Please design the holder that keeps a battery down in a robot's base while letting it slide out forwards. Measure from the floor and the battery's centre line.

The battery is 210 mm wide, 110 mm long, 70 mm high and weighs 3.1 kg. It stands on 12 mm rubber strips. Felt pads, 46 mm along the slide, 20 mm wide and 2 mm thick, go between holder and case and should be squeezed to 1.7 mm: two on top, 75 mm either side of the middle, and one on each flank.

The floor is 2 mm sheet and may be drilled. Motor drivers begin 129 mm from the centre line, and the wheel motors hang 87 mm above the floor. Jolts lift the battery with up to 90 N; turns push it sideways with 10 N. Ten a year.

Battery, strips and squeezed felt reach 83.7 mm, and the motors hang at 87 mm. That leaves 3.3 mm for metal and clearance, so the top must be thin. A hat of 1.5 mm 5052 sheet ends at 85.2 mm. It is cut by laser and bent four times, with 1.5 mm inside radii.

The inside is 213.4 mm wide, which gives the flank pads their 1.7 mm. The strap is 50 mm wide, so the 46 mm pads lie fully on it. It is open at both ends, and the battery slides through.

A 90 N jolt puts 45 N on each top pad, 32 mm from the leg: 1,440 N mm on 18.75 mm³, or 77 MPa, well below yield. The feet end 125 mm from the middle, clear of the drivers. Each has two 3.4 mm holes, 34 mm apart.

The part in CadQuery (millimetres):

```python
"""Battery strap. The battery slides through it."""

import cadquery as cq

SIDES = RIGHT, LEFT = -1, 1
CLEAR = {3: 3.4, 4: 4.5, 5: 5.5, 6: 6.6, 8: 9}
BATTERY = (110, 210, 70)
MAT = (100, 24, 12)
FELT_ROOM = 1.7
STRAP_W, STRAP_T, STRAP_FOOT, STRAP_BEND = 50, 1.5, 20, 1.5
STRAP_SCREWS = [(a * 17, b * (BATTERY[1] / 2 + 14)) for a in SIDES for b in SIDES]

STRAP_Z = MAT[2] + BATTERY[2] + FELT_ROOM
STRAP_Y = BATTERY[1] / 2 + FELT_ROOM
STRAP_LINE = [(-BATTERY[1] / 2 - STRAP_FOOT, 0), (-STRAP_Y, 0), (-STRAP_Y, STRAP_Z), (STRAP_Y, STRAP_Z), (STRAP_Y, 0), (BATTERY[1] / 2 + STRAP_FOOT, 0)]
STRAP_TOP = [
    (BATTERY[1] / 2 + STRAP_FOOT, STRAP_T),
    (STRAP_Y + STRAP_T, STRAP_T),
    (STRAP_Y + STRAP_T, STRAP_Z + STRAP_T),
    (-STRAP_Y - STRAP_T, STRAP_Z + STRAP_T),
    (-STRAP_Y - STRAP_T, STRAP_T),
    (-BATTERY[1] / 2 - STRAP_FOOT, STRAP_T),
]

# the insides of the four bends
inner_bends = cq.selectors.BoxSelector(
    (-STRAP_W, -STRAP_Y - 2 * STRAP_T, STRAP_T / 2),
    (STRAP_W, STRAP_Y + 2 * STRAP_T, STRAP_Z + STRAP_T / 2),
)

strap = (
    cq.Workplane("YZ")
    .polyline(STRAP_LINE + STRAP_TOP)
    .close()
    .extrude(STRAP_W / 2, both=True)
)
strap = strap.edges("|X").edges(inner_bends).fillet(STRAP_BEND)
# the outsides of the bends, without the ends of the feet
strap = (
    strap.edges("|X")
    .edges("<Z or >Z")
    .edges("not (<Y or >Y)")
    .fillet(STRAP_BEND + STRAP_T)
)

screw_holes = (
    cq.Workplane("XY")
    .pushPoints(STRAP_SCREWS)
    .circle(CLEAR[3] / 2)
    .extrude(STRAP_T)
)
result = strap.cut(screw_holes)
```
